A soft silicone socket, worn on a hand stump, has to be screwed to a hard plastic shell at three points. This part is the fixing that stays in the silicone, moulded in.

Take the shell's inner face as datum. The shell is 2 mm thick there, with a 5.8 mm hole and a flat seat 10 mm across on the inside. An M4 button-head screw, 4 mm long, comes from outside. From the datum down to the skin there are at least 4.4 mm of silicone, in a pad 22 mm across. Some silicone must stay between it and the skin.

If one fixing takes the whole load it sees 200 N, in any direction. Sweat gets everywhere. The screws are undone at each refit. 600 a year.

Silicone tears at small, hard edges, so the load needs area. A disc 18 mm across and 0.8 mm thick spreads it: outside the 10 mm shoulder, less its holes, there are 137 mm², and 200 N straight out gives 1.5 MPa. Eight 2.5 mm holes let the silicone run through and lock the disc, so the hold doesn't rest on the bond alone. The disc leaves 2 mm of silicone round its rim and at least 1.2 mm under it, toward the skin.

The shoulder rises 3.2 mm from the disc's underside and seats on the shell's inner face. A 5.4 mm barrel goes on into the hole and ends 0.3 mm below the outer seat, which makes the part 4.9 mm long. The screw head therefore clamps the shell against the shoulder before it can touch the barrel. With the shell at its full 2 mm, a gap of 0.1 mm would do. But the shell is sintered nylon, and its wall can come out 0.2 mm thin: the head would then land on the barrel, and the shell would be left 0.1 mm loose. With 0.3 mm, the head still clears the barrel by 0.1 mm there. The M4 thread runs right through, so a grub screw fills it during moulding, to keep the silicone out, and is then removed.

All of it is round, so it is turned from stainless bar. 303 cuts freely, but the silicone buries only the disc and the side of the shoulder. Sweat reaches the barrel and the thread, where 303 pits, and a thread that seizes can't be replaced without the socket. So the bar is 316L, which cuts more slowly; at 600 a year that matters little. Against a stainless screw 316L also galls sooner than 303, so the screw goes in on medium threadlocker, fresh at each refit, which wets the thread as it turns and then keeps sweat out. The eight holes are drilled in a jig.

The part in FreeCAD (millimetres):

```python
"""Socket anchor, turned from 316L stainless bar.

z = 0 is the disc's underside, toward the skin. The shell's inner face lies at z = 3.2, and the barrel points up, out through the shell.
"""

import math

import FreeCAD as App
import Part
from FreeCAD import Vector

LEAD_IN = 0.3
SHELL_WALL = 2
ANCHOR_D, ANCHOR_DISC, ANCHOR_SHOULDER_D, ANCHOR_SHOULDER, ANCHOR_BARREL, ANCHOR_HOLES = 18, 0.8, 10, 3.2, 5.4, (6.8, 2.5, 8)
ANCHOR_LENGTH = ANCHOR_SHOULDER + SHELL_WALL - 0.3  # clear of the screw head, even where the shell comes out 0.2 thin

radius, d, count = ANCHOR_HOLES
anchor = Part.makeCylinder(ANCHOR_D / 2, ANCHOR_DISC).multiFuse([
    Part.makeCylinder(ANCHOR_SHOULDER_D / 2, ANCHOR_SHOULDER),
    Part.makeCylinder(ANCHOR_BARREL / 2, ANCHOR_LENGTH),
]).removeSplitter()
top_edges = [e for e in anchor.Edges if e.CenterOfMass.z > ANCHOR_LENGTH - 0.01]
anchor = anchor.makeChamfer(LEAD_IN, top_edges)

holes = [Part.makeCylinder(2, ANCHOR_LENGTH + 2, Vector(0, 0, -1))]
for i in range(count):
    angle = 2 * math.pi * i / count
    holes.append(Part.makeCylinder(d / 2, ANCHOR_LENGTH + 2, Vector(radius * math.cos(angle), radius * math.sin(angle), -1)))
anchor = anchor.cut(holes)

result = anchor
Part.show(result)
```
